Between a robot finger's last joint and its fingertip sits a force sensor. This part ties the sensor to the two cheeks that turn on the joint.

Datum: the joint's axis and the finger's middle plane.
- Cheeks: inner faces 7.8 mm either side. Each has two countersunk M1.6 x 5 screws through 2.2 mm, 11.2 mm out and 6.2 mm up and down. Their ends, 13 mm out, need a stop.
- The previous link's round nose turns with a 9 mm radius.
- Sensor body: starts 15.4 mm out. Its tongue, 8.6 x 3.6 mm and 4.7 mm long, points back to the joint and has two M1.6 threads, 12.2 mm out and 2.7 mm either side. Two sockets in its end must stay reachable.
- The fingertip's housing starts at 15.7 mm: 17.4 mm wide, 7.2 mm up, 8.3 mm down, with corner radii of 2 mm above and 4 mm below. It sits on the sensor's stem alone and must not touch this part, but the two outlines must lie flush across the gap.
- Load: 10 N, 32.4 mm out.
- 250 a year.

All of this has to happen between 9 mm, where the nose turns, and 15.4 mm, where the sensor begins. I mill one block from 7075 that starts at 9.7 mm and so clears the nose by 0.7 mm.

Its rear part is 15.6 mm wide and fits between the cheeks. From 13 mm on it widens to 17.4 mm, and the 0.9 mm step on each side is the stop for their ends. The wider part follows the housing's outline and slopes down at the back to 7.3 mm, in line with it. It ends 0.3 mm short of the housing, so that all force on the fingertip passes through the sensor. Its two upper corners follow the slope and keep the housing's radius of 2 mm all the way, so they are flush too. If they were rounded before the slope is cut, even a radius of 2.6 mm would leave them 0.4 mm proud of the housing's.

The tongue lies in an opening of 8.7 x 3.7 mm that runs right through, so its sockets can be plugged from behind. Two cap screws come from the back of the finger, with their heads sunk in 3.2 mm bores. They seat 5.6 mm above the centre line, which leaves solid metal over the tongue. The cheeks' threads are 3.4 mm deep, for screws that enter 2.8 mm. Their tap drill runs 0.7 mm deeper, and in the upper two it breaks about 0.5 mm into the sides of the head bores. The screws end 0.7 mm short of those bores, so nothing touches, but these two threads must be drilled and tapped before the bores are sunk, or the drill wanders.

The model, in build123d:

```python
"""Tip bracket. The joint's axis is Z; the finger points along -X, with its back toward +Y."""

from build123d import *

LINK_PITCH = 33
NOSE_R = 9
CHEEK_INSIDE = 7.8
BULGE_END = 20
POCKET_R = 1.6  # inside corner of deep pockets
FOOT = (9.2, LINK_PITCH - BULGE_END, 8.7)  # from, to and half height; its end stops on a shoulder, which clocks the cheek
FOOT_SCREW = (11.2, 6.2)
TIP_BRACKET = (9.7, 15.4)
TIP_HALF = 8.7
TIP_BACK = (8, 7.3)  # height of the bracket's back at its two ends
TIP_BELLY = 8.3
TIP_CORNERS = (2, 4)  # corner radii of the wider part's back and belly, as on the housing
TIP_SCREWS = [(12.2, 2.7), (12.2, -2.7)]
TIP_SCREW_SEAT = 5.6
TIP_BORE_D = 3.2
BRACKET_THREAD = 3.4
TONGUE = (8.6, 3.6, 4.7)
THREADS = {1.6: (0.35, 1.8, 3, 1.6), 2: (0.4, 2.4, 3.8, 2), 2.5: (0.45, 2.9, 4.5, 2.5), 3: (0.5, 3.4, 5.5, 3), 6: (1, 6.6, 10, 6)}
HANGING = (Align.CENTER, Align.CENTER, Align.MAX)


def facing(point, normal):
    """A place on a face, with Z pointing out of it."""
    return Plane(origin=point, z_dir=normal).location


def pad(sketch, z0, z1, mode=Mode.ADD):
    extrude(Pos(0, 0, z0) * sketch, amount=z1 - z0, dir=(0, 0, 1), mode=mode)


def drilled(d, depth, places):
    with Locations(places):
        Cylinder(d / 2, depth, align=HANGING, mode=Mode.SUBTRACT)


def tapped(d, depth, places):
    """A blind thread, with the tap drill two pitches deeper."""
    pitch = THREADS[d][0]
    drilled(d, depth, places)
    drilled(d - pitch, depth + 2 * pitch, places)


def outline(rects=(), circles=(), corner=0, hollow=0):
    """Rectangles (x0, x1, y0, y1) and circles (x, y, r) as one sketch, its outer and inner corners rounded."""
    with BuildSketch() as s:
        for x0, x1, y0, y1 in rects:
            with Locations(((x0 + x1) / 2, (y0 + y1) / 2)):
                Rectangle(x1 - x0, y1 - y0)
        for x, y, r in circles:
            with Locations((x, y)):
                Circle(r)
    return rounded(s.sketch, corner, hollow)


def rounded(sketch, corner=0, hollow=0):
    """The sketch with a radius on each outer corner and another in each inner corner."""
    face = sketch.face()
    for radius, outer in ((corner, True), (hollow, False)):
        picked = []
        for v in face.vertices() if radius else []:
            at = Vector(v)
            ways = [e % t * (1 - 2 * t) for e in face.edges() for t in (0, 1) if (e @ t - at).length < 1e-5]
            between = ways[0] + ways[1]
            if between.length > 0.05 and face.is_inside(at + between.normalized() * 0.02) == outer:
                picked.append(v)
        if picked:
            face = face.fillet_2d(radius, picked)
    return Sketch([face])


def foot_screws(x):
    return [(x, side * FOOT_SCREW[1]) for side in (-1, 1)]


def across_tip(u):
    """The plane across the tip at u from its joint: x along the joint, y to the back, Z toward the end."""
    return Plane(origin=(-u, 0, 0), x_dir=(0, 0, 1), z_dir=(-1, 0, 0))


def tip_section(u, half, back, belly, back_r, belly_r):
    with BuildSketch(across_tip(u)) as s:
        add(outline([(-half, half, -belly, back)]))
        fillet(s.vertices().group_by(Axis.Y)[0], belly_r)
        fillet(s.vertices().group_by(Axis.Y)[-1], back_r)
    return s.sketch


def sensor_section(u, size, drop=0, play=0):
    w, h = size[0] / 2 + play, size[1] / 2 + play
    return across_tip(u) * outline([(-w, w, -h - drop, h - drop)], corner=POCKET_R + play)


def tip_screws(height):
    return [facing((-u, height, z), (0, 1, 0)) for u, z in TIP_SCREWS]


def bracket_screws():
    return [facing((x, y, side * CHEEK_INSIDE), (0, 0, side)) for x, y in foot_screws(-FOOT_SCREW[0]) for side in (-1, 1)]


(start, end), shoulder = TIP_BRACKET, FOOT[1]
with BuildPart() as p:
    # The back's corners keep their radius down the slope, and so meet the housing's
    loft([tip_section(u, TIP_HALF, back, TIP_BELLY, *TIP_CORNERS) for u, back in zip((shoulder, end), TIP_BACK)])
    pad(outline([(-shoulder, -start, -TIP_BELLY, TIP_BACK[0])]), -CHEEK_INSIDE, CHEEK_INSIDE)
    tapped(1.6, BRACKET_THREAD, bracket_screws())
    # The sensor's tongue lies in an opening right through, so that the two sockets in its end are reached from behind
    extrude(sensor_section(end, TONGUE, play=0.05), amount=start - end, mode=Mode.SUBTRACT)
    drilled(THREADS[1.6][1], TIP_SCREW_SEAT, tip_screws(TIP_SCREW_SEAT))
    drilled(TIP_BORE_D, NOSE_R - TIP_SCREW_SEAT, tip_screws(NOSE_R))

result = p.part
```
